- Job: closes the open hub of a robot's lower arm and carries the end of a cable conduit.
- Datum: the hub's axis, seen from outside, x to the right, y up.
- Hub: Ø142 recess with a flat rim out to Ø169; six M4 threads on Ø153, the first on x.
- Conduit fitting, on the outside: Ø50 foot, Ø28 way through it, three M4 threads on Ø41 at 30°, 150° and 270°.
- Seven leads pass through the fitting into the hub and must not rub on an edge.
- The conduit sways as the arm swings, and people will pull on it.
- Weld spatter and grinding dust outside.
- One per robot, 300 robots a year.

A flat disc does the whole job, so it is laser-cut from 2.28 mm mild steel sheet with no folds. Steel takes spatter and the tug of the conduit better than a plastic cap. Tumbling breaks the cut edges and powder coating keeps rust off.

The disc is Ø164. It covers most of the rim and leaves 3.2 mm of metal outside the six 4.5 mm screw holes, yet stays inside the hub's edge.

The middle hole is Ø31, larger than the fitting's Ø28 way. The leads therefore lean on the fitting's bore, and the sheet's edge stands 1.5 mm back from them. Between that hole and the fitting's screw holes 2.7 mm remain. The fitting's screws go in from behind, so it is mounted on the cap at the bench before the cap goes onto the hub.

CAD program (build123d, mm):

```python
"""Shoulder cap."""

import math
from collections import namedtuple
from build123d import *

FRONT = (1, 0, 0)
LEFT = (0, 1, 0)
RIGHT = (0, -1, 0)


def at(x, y, z, way):
    """A place on a face that looks toward `way`."""
    return Location(Plane((x, y, z), x_dir=LEFT if way[0] else FRONT, z_dir=way))


def lift(place, height):
    return place * Pos(0, 0, height)


def flip(place):
    return place * Rot(180, 0, 0)


def polar(radius, degrees):
    return radius * math.cos(math.radians(degrees)), radius * math.sin(math.radians(degrees))


def ring(place, circle, count, start=0):
    return [place * Pos(*polar(circle / 2, start + 360 * k / count)) for k in range(count)]


Thread = namedtuple("Thread", "pitch clear head key")
METRIC = {3: Thread(0.5, 3.4, 5.5, 2.5), 4: Thread(0.7, 4.5, 7, 3), 5: Thread(0.8, 5.5, 8.5, 4), 6: Thread(1, 6.6, 10, 5),
          8: Thread(1.25, 9, 13, 6), 10: Thread(1.5, 11, 16, 8)}
STOCK = 3  # on the machined faces of castings
Seat = namedtuple("Seat", "title place d depth cored over", defaults=(0, STOCK + 1))  # a round seat or spot face
Drilled = namedtuple("Drilled", "title places d depth countersink", defaults=(0,))  # countersink: its diameter, at 90 degrees
Tapped = namedtuple("Tapped", "title places m depth countersink", defaults=(0,))


class Bolts(namedtuple("Bolts", "name places m grip length")):
    """A set of socket cap screws. The places lie on the joint face and look toward the heads."""

    @property
    def heads(self):
        return [lift(p, self.grip) for p in self.places]

    def tapped(self, through=0):
        return Tapped(self.name + "s", self.places, self.m, through or math.ceil(self.length - self.grip + 2 * METRIC[self.m].pitch))

    def drilled(self):
        """The clearance holes, drilled from the joint face."""
        return Drilled(self.name + "s", [flip(p) for p in self.places], METRIC[self.m].clear, self.grip + 1)

    def drilled_from_heads(self):
        return Drilled(self.name + "s", self.heads, METRIC[self.m].clear, self.grip + 1)

    def sunk(self, depth):
        return [Seat(self.name + " counterbore", lift(p, depth), METRIC[self.m].head + 1.5, depth, 0, 0) for p in self.heads]

    def seen_from(self, place):
        """The same screws in the coordinates of a piece that stands at `place`."""
        return self._replace(places=[place.inverse() * p for p in self.places])


SHEET = 2.28
HUB_OUTER = -210
HUB_POCKET = 142
CAP_RIM = 11
HUB_CAP_AT = at(0, HUB_OUTER, 0, RIGHT)
HUB_CAP_BOLTS = Bolts("Shoulder cap screw", ring(HUB_CAP_AT, HUB_POCKET + CAP_RIM, 6), 4, SHEET, 10)
CAP_HOLE = 31
CLAMP_CIRCLE = 41
HUB_FITTING_AT = lift(HUB_CAP_AT, SHEET)
HUB_FITTING_BOLTS = Bolts("Shoulder fitting screw", ring(flip(HUB_FITTING_AT), CLAMP_CIRCLE, 3, 90), 4, SHEET, 8)


def spots(bolts, place):
    return [(p.position.X, p.position.Y) for p in bolts.seen_from(place).places]


def clearance_holes(bolts, place):
    with Locations(spots(bolts, place)):
        Circle(METRIC[bolts.m].clear / 2, mode=Mode.SUBTRACT)


pocket = HUB_POCKET
bolts = HUB_CAP_BOLTS
fitting_bolts = HUB_FITTING_BOLTS
place = HUB_CAP_AT

with BuildPart() as cap:
    with BuildSketch():
        Circle(pocket / 2 + CAP_RIM)
        Circle(CAP_HOLE / 2, mode=Mode.SUBTRACT)
        clearance_holes(bolts, place)
        clearance_holes(fitting_bolts, place)
    extrude(amount=SHEET)

result = cap.part
```
